- Job: to press on a drum's rim at the end of a clamp screw, standing still on the rim while the screw turns.
- The screw ends in a 7.6 mm ball on a 6 mm neck. The neck runs to 9.5 mm from the ball's tip, where the M10 thread begins. The pad must stay on the ball when the screw is backed off.
- The screw presses with 5 kN dry, or 7.5 kN with an oiled thread.
- With the screw fully open, 54.5 mm lie between the fixed jaw and the boss behind the pad. A rim of 40 mm must fit in, so the pad may be 14 mm long at most.
- It works in the wet, on steel rims and plates.
- Yearly need: 1,000.

A small round cup does this job, so it is turned from bar. Mild steel is ductile enough for its lip to be crimped over the ball. It is zinc plated while the lip is still straight.

The foot is 16 mm across with a 0.5 mm rounded edge, which leaves a flat of 15 mm. At 5 kN it presses on the rim with 5,000/177 = 28 N/mm².

The ball sits on the 118° cone that a drill leaves, and touches it on a ring 3.9 mm across. Friction there has a lever of about 2 mm, against about 5 mm under the foot, so the pad stands still while the screw turns.

The bore is 8 mm, for easy play round the ball. The crimped lip closes to 6.5 mm: the neck has room, and the 7.6 mm ball can't come out. The whole pad is 9 mm long, which leaves an opening of 45.5 mm.

The part in build123d (millimetres):

```python
"""Swivel pad. Cup on the screw's ball tip, drawn with its lip crimped in."""

from math import radians, sin, tan
from build123d import *

TIP_D = 7.6
NECK_D = 6
PAD_D, PAD_L, PAD_FLOOR, PAD_BORE, PAD_SLEEVE_D = 16, 9, 2, 8, 11
PAD_CONE = 118                          # the ball's seat is a drill's point
PAD_APEX = PAD_FLOOR - (1 / sin(radians(PAD_CONE / 2)) - 1) * TIP_D / 2
PAD_SEAT = PAD_APEX + PAD_BORE / 2 / tan(radians(PAD_CONE / 2))


def outline(points, plane=Plane.XZ):
    """A face through (u, v) or (u, v, corner radius); on XZ it is a half section to revolve about Z."""
    face = Face(Wire.make_polygon([p[:2] for p in points]))
    for u, v, r in (p for p in points if len(p) == 3):
        face = face.fillet_2d(r, [face.vertices().sort_by_distance((u, v, 0))[0]])
    return plane * (face if face.normal_at().Z > 0 else -face)


bore, sleeve, mouth = PAD_BORE / 2, PAD_SLEEVE_D / 2, NECK_D / 2 + 0.25
with BuildPart() as pad:
    revolve(outline([(0, 0), (PAD_D / 2, 0, 0.5), (PAD_D / 2, 2), (sleeve, 4.5, 2), (sleeve, PAD_L), (mouth, PAD_L), (mouth, PAD_L - 0.9), (bore, PAD_L - 2.2), (bore, PAD_SEAT), (0, PAD_APEX)]), Axis.Z)

result = pad.part
```
